A bracelet clasp needs a spring to shut its gate. The gate turns 37° on a 1.4 mm pin, whose axis is the datum; forward is toward the hook.

The room is a pocket in the gate, 2.2 mm long along the pin. When shut, its front wall is 1.35 mm forward, its floor 1.36 mm below, and its roof 1.19 mm above, running from 0.40 mm behind to 1.35 mm forward. The spring pushes up on this roof and back on a fixed wall 1.20 mm behind the axis. Opening swings the roof forward and down.

Torque on the gate: at least 1 N mm shut and at most 7 N mm fully open, with 10° of error in the spring's free angle. Life: 5,000 openings, in water and sweat. Yearly need: 10,000.

The pin is already there as an arbor, so a torsion coil round it uses the room best. Hard stainless 301 wire stands the wet; it is coiled and stress relieved.

Wire of 0.35 mm on a 2.0 mm mean diameter gives an index of 5.7, and 4.2 turns give about 0.091 N mm per degree. Fitted with 22° of wind, it gives 2.0 N mm shut and 5.4 N mm open. A 10° error leaves 1.1 N mm shut, or 6.3 open. Stress when open is 1.15 × 32 × 5.4 / (π × 0.35³) = 1,475 MPa at the inside of the coil, where 1.15 allows for the wire's curvature at this index; life needs testing.

Opening winds the coil tighter. Its 1.65 mm bore shrinks by about 0.05 mm, still 0.2 mm over the pin. Gaps of 0.055 mm between turns keep it from binding, and its 2.06 mm length fits the pocket. Two straight 1 mm legs reach the roof and the rear wall.

The model, in FreeCAD:

```python
"""Spring. As it sits with the gate shut: the lower leg under the pocket's roof, the upper on the fixed wall behind.

Z runs along the pin, and the origin is on the coil's own axis, level with the start of the coil. To fit it, take X as
forward and Y as up, turn the model 96° anticlockwise about Z, and set its axis 0.09 mm forward of the pin's and 0.09 mm
below it.
"""

import math

import FreeCAD as App
import Part
from FreeCAD import Vector

SPRING_WIRE, SPRING_R, SPRING_PITCH, SPRING_TURNS = 0.35, 1.0, 0.405, 4.214
SPRING_LEG = 1.0
SPRING_H = SPRING_TURNS * SPRING_PITCH


def polar(r, angle):
    return Vector(r * math.cos(math.radians(angle)), r * math.sin(math.radians(angle)), 0)


def tangent_arc(start, direction, end):
    """Arc from start to end that sets off along direction."""
    chord = end - start
    along = Vector(chord).normalize()
    to_middle = Vector(direction).normalize() + along
    middle = start + to_middle * (chord.Length / 2 / to_middle.dot(along))
    return Part.Arc(start, middle, end).toShape()


coil = Part.makeHelix(SPRING_PITCH, SPRING_H, SPRING_R)
bottom, top = coil.Vertexes[0].Point, coil.Vertexes[-1].Point

# The lower leg dips and rises again into the start of the coil
rise = SPRING_PITCH / (2 * math.pi * SPRING_R)
leg_start = Vector(SPRING_R, -SPRING_LEG, 0)
leg_dir = Vector(0, 1, -rise)
leg = tangent_arc(leg_start, leg_dir, bottom)

# The upper leg carries on from the end of the coil
out = polar(SPRING_LEG, 90 + 360 * SPRING_TURNS)
upper_leg = tangent_arc(top, polar(1, 90 + 360 * SPRING_TURNS) + Vector(0, 0, rise), top + out)

path = Part.Wire([leg, *coil.Edges, upper_leg])

profile = Part.Wire(Part.Circle(leg_start, leg_dir, SPRING_WIRE / 2).toShape())
result = path.makePipeShell([profile], True, False)
Part.show(result)
```
